A food gripper needs its soft end: two opposed fingers, driven by air from above. 3,000 a year. Heights are from the joint with the rigid housing, z = 0.

1. Hold items 25 to 45 mm wide, pressing with 10 N a finger about 43 mm below the joint. With air off, the fingers stand about 40 mm apart at mid-length.
2. Air from −60 to +20 kPa arrives through a domed roof, whose underside peaks at z = 10.6.
3. The housing is 66 mm across, with a bore of radius 30.85 up to a ledge at z = 2.2. Notches at ±x go on from the ledge to z = 6.65; their sides lean in by 10°, from 12.5 mm apart at the ledge to 11 mm at the top.
4. A clamping ring fits inside: skirt radius 28.85, flange radius 30.8, clamping face at z = −2.4. It is pushed in from above.
5. Stay within 68 mm below the joint and a 100 mm circle when spread.
6. Food contact, daily hot wash-down, torn pieces easy to see.

One piece of blue silicone, 75 Shore A, serves as actuator, hinge and fingers, so there is no gap between them to clean. It is compression moulded and post-cured.

The cup's floor is a 1.8 mm membrane, 62 mm across. At −60 kPa it pulls with π × 31² × 0.06 = 181 N and lifts the fingers' inner edges, while the 2 mm wall holds their outer edges. I estimate 11 N a finger, to be tested.

The fingers are 39 mm long with faces leaning 8°, 39.5 mm apart at mid-length. Windows from flank to flank leave a 2 mm face wall that yields round the item, and they rinse through. Pockets core out the thick roots.

A 3 mm lip carries a 2.5 mm bead. Together they fill the 4.6 mm clamping gap with 0.9 mm of squeeze. The lip's radius of 29 mm stretches 6% over the clamping ring. Tabs at ±x fit the notches and set the fingers' direction.

The part in build123d (millimetres):

```python
"""Finger body. Here z = 0 is at the fingertips, and the joint with the housing is at z = 52 (CUP_TOP). Drawn as moulded: the lip reaches into the clamping ring, and the bead into the housing, by their squeeze."""

from functools import cache
from math import radians, sqrt, tan
from build123d import *

RIM_R = 33
FINGER_L = 39
CUP_H = 13
CUP_TOP = FINGER_L + CUP_H
EDGE_R = 0.5
CUP_EDGE_R = 4.4
CUP_WALL, MEMBRANE_T = 2, 1.8
CHAMBER_R = RIM_R - CUP_WALL
ROOT_CORE_R, ROOT_CORE_WALL = 26, 2.5  # the pocket that cores out each finger's root
LIP_R, LIP_T = 29, 3  # a plain round lip, which stretches 7% to leave its core and 6% to pass the clamping ring
BEAD_W = 1.7
BEAD_H = 2.5
TAB_W, TAB_H, TAB_LEAN = 13, 4, 10  # two tabs on the bead clock the fingers; turned wrong, they hold the housing off by their height
TIP_X, FACE_LEAN = 22.5, 8  # gripping face
TIP_W, FLANK_SPLAY = 19, 28
CROWN_R, CROWN_Z, BACK_R = 36.4, 30.5, 64  # the back is an arc turned about the gripper's axis
SHOULDER_Z, SHOULDER_EDGE_R, SHOULDER_RISE = 45, 2, 4  # where the back steps in to the cup, at 45 degrees
FINGER_EDGE_R, TIP_EDGE_R, ROOT_BLEND = 0.8, 1.2, 2
WINDOW_Z, WINDOW_WALL = (9.3, 32.3), 2  # bottom and top; the wall behind the gripping face
WINDOW_BACK_R = (30.8, 32.7, 33)  # at the bottom, half way and the top
WINDOW_CORNERS = (2.8, 3, 5, 1.8)  # lower inner, lower outer, upper outer, upper inner
BACK_PAD_W, BACK_PAD_Z, BACK_PAD_H, BACK_PAD_BLEND = 10.8, (8, 40.6), 0.9, 1.5
BASE = (Align.CENTER, Align.CENTER, Align.MIN)


def slope(degrees):
    return tan(radians(degrees))


def at_height(edges, z):
    """The edges that lie level at height z."""
    return ShapeList(e for e in edges if all(abs((e @ t).Z - z) < 1e-4 for t in (0, 0.3, 0.7, 1)))


def corners_at(sketch, *points):
    """The sketch's corner nearest to each point."""
    return [sketch.vertices().sort_by_distance((*p, 0))[0] for p in points]


def sharp_edges(part):
    """The edges at which two faces meet at an angle."""
    sides = {}
    for face in part.faces():
        for edge in face.edges():
            sides.setdefault(edge, []).append(face)
    return [e for e, f in sides.items() if len(f) == 2 and f[0].normal_at(e @ 0.5).get_angle(f[1].normal_at(e @ 0.5)) > 5]


def tab_outline(play):
    """A tab as seen along x, standing on the lip at z = 0; with play, its notch in the housing."""
    half, top = TAB_W / 2 + play, BEAD_H + TAB_H + play
    with BuildSketch(Plane.YZ) as outline:
        Trapezoid(2 * half, top, 90 - TAB_LEAN, align=(Align.CENTER, Align.MIN))
    return outline.sketch


def back_radius(z, proud=0):
    return CROWN_R - BACK_R + sqrt((BACK_R + proud) ** 2 - (z - CROWN_Z) ** 2)


def face_x(z):
    return TIP_X - z * slope(FACE_LEAN)


def flank_y(x):
    return TIP_W / 2 + (x - TIP_X) * slope(FLANK_SPLAY)


def turned_back(proud):
    """The solid of revolution that the backs of the fingers lie on."""
    tip, shoulder = ((back_radius(z, proud), z) for z in (-proud, SHOULDER_Z + proud))
    root = shoulder[1] + SHOULDER_RISE
    with BuildPart() as back:
        with BuildSketch(Plane.XZ) as section:
            with BuildLine():
                ThreePointArc(tip, (CROWN_R + proud, CROWN_Z), shoulder)
                Polyline(shoulder, (shoulder[0] - SHOULDER_RISE, root), (0, root), (0, -proud), tip)
            make_face()
            fillet(corners_at(section, shoulder), SHOULDER_EDGE_R)
            fillet(corners_at(section, tip), TIP_EDGE_R)
        revolve(axis=Axis.Z)
    return back.part.rotate(Axis.Z, 90)


def window():
    """The opening from flank to flank: flat behind the gripping face, and curved like the back, so that both walls stay thin."""
    low, high = WINDOW_Z
    lower, upper = (WINDOW_BACK_R[0], low), (WINDOW_BACK_R[2], high)
    with BuildPart() as opening:
        with BuildSketch(Plane.XZ.rotated((0, 0, -90))) as section:
            with BuildLine():
                ThreePointArc(lower, (WINDOW_BACK_R[1], (low + high) / 2), upper)
                Polyline(upper, (0, high), (0, low), lower)
            make_face()
            fillet(corners_at(section, lower), WINDOW_CORNERS[1])
            fillet(corners_at(section, upper), WINDOW_CORNERS[2])
        revolve(axis=Axis.Z, revolution_arc=180)
        with BuildSketch(Plane.XZ) as side:
            inner = [(face_x(z) + WINDOW_WALL, z) for z in WINDOW_Z]
            Polygon(inner[0], (CROWN_R, low), (CROWN_R, high), inner[1], align=None)
            fillet(corners_at(side, inner[0]), WINDOW_CORNERS[0])
            fillet(corners_at(side, inner[1]), WINDOW_CORNERS[3])
        extrude(amount=flank_y(CROWN_R), both=True, mode=Mode.INTERSECT)
    return opening.part


def finger():
    """The finger on the +x side."""
    with BuildPart() as solid:
        add(turned_back(0))
        with BuildSketch():
            Polygon(*[(x, side * flank_y(x)) for x, side in ((RIM_R / 3, -1), (CROWN_R + 4, -1), (CROWN_R + 4, 1), (RIM_R / 3, 1))], align=None)
        extrude(amount=CUP_TOP, mode=Mode.INTERSECT)
        split(bisect_by=Plane((TIP_X, 0, 0), z_dir=(1, 0, slope(FACE_LEAN))))
        fillet(solid.faces().sort_by(Axis.Z)[0].edges().sort_by(Axis.X)[0], TIP_EDGE_R)
        fillet([e for e in sharp_edges(solid.part) if (e @ 0.5).Z < SHOULDER_Z + SHOULDER_RISE - 0.1], FINGER_EDGE_R)
        # raised pad on the back
        with BuildSketch(Plane.YZ.offset(WINDOW_BACK_R[0])):
            with Locations((0, sum(BACK_PAD_Z) / 2)):
                SlotOverall(BACK_PAD_Z[1] - BACK_PAD_Z[0], BACK_PAD_W, rotation=90)
        extrude(amount=10)
        fillet(solid.edges(Select.NEW), BACK_PAD_BLEND)
        add(turned_back(BACK_PAD_H), mode=Mode.INTERSECT)
        fillet([e for e in sharp_edges(solid.part) if (e @ 0.5).Z < SHOULDER_Z], FINGER_EDGE_R)
        add(window(), mode=Mode.SUBTRACT)
        fillet([e for e in sharp_edges(solid.part) if (e @ 0.5).Z < FINGER_L], EDGE_R)
    return solid.part


def chamber():
    # The hollow of the cup, with the lip's opening and a pocket in each finger's root
    floor, lip = FINGER_L + MEMBRANE_T, CUP_TOP - LIP_T
    with BuildPart() as room:
        with BuildSketch(Plane.XZ) as section:
            Polygon((0, floor), (CHAMBER_R, floor), (CHAMBER_R, lip), (LIP_R, lip), (LIP_R, CUP_TOP), (0, CUP_TOP), align=None)
            fillet(corners_at(section, (CHAMBER_R, floor)), CUP_EDGE_R - CUP_WALL)
            fillet(corners_at(section, (CHAMBER_R, lip), (LIP_R, lip)), EDGE_R)
        revolve(axis=Axis.Z)
        bottom = WINDOW_Z[1] + ROOT_CORE_WALL
        near, far = face_x(bottom) + ROOT_CORE_WALL, ROOT_CORE_R
        with BuildSketch(Plane.XY.offset(bottom)) as pockets:
            Polygon(*[(x, side * (flank_y(x) - ROOT_CORE_WALL)) for x, side in ((near, -1), (far, -1), (far, 1), (near, 1))], align=None)
            fillet(pockets.vertices(), 1.5)
            mirror(about=Plane.YZ)
        extrude(amount=floor - bottom, dir=(0, 0, 1))
        fillet(at_height(room.edges(), bottom), 1)
        fillet(at_height(sharp_edges(room.part), floor), EDGE_R)
    return room.part


def bead(height):
    """The round-topped ring on the lip's inner edge, standing on z = 0."""
    with BuildPart() as ring:
        with BuildSketch(Plane.XZ):
            with Locations((LIP_R + BEAD_W / 2, 0)):
                SlotOverall(2 * height, BEAD_W, rotation=90)
            split(bisect_by=Plane.ZX)
        revolve(axis=Axis.Z)
    return ring.part.rotate(Axis.Z, 90)


@cache
def finger_body_solid():
    """Cup and fingers before the chamber is taken out."""
    with BuildPart() as tabs:
        add(bead(BEAD_H + TAB_H))
        extrude(tab_outline(0), amount=RIM_R, both=True, mode=Mode.INTERSECT)
    with BuildPart() as body:
        with Locations((0, 0, FINGER_L)):
            Cylinder(RIM_R, CUP_H, rotation=(0, 0, 90), align=BASE)
        fillet(at_height(body.edges(), FINGER_L), CUP_EDGE_R)
        fillet(at_height(body.edges(), CUP_TOP), EDGE_R)
        with PolarLocations(0, 2):
            add(finger())
        fillet(sharp_edges(body.part), ROOT_BLEND)
        with Locations((0, 0, CUP_TOP)):
            add([bead(BEAD_H), tabs.part])
    return body.part


with BuildPart() as body:
    add(finger_body_solid())
    add(chamber(), mode=Mode.SUBTRACT)

result = body.part
```
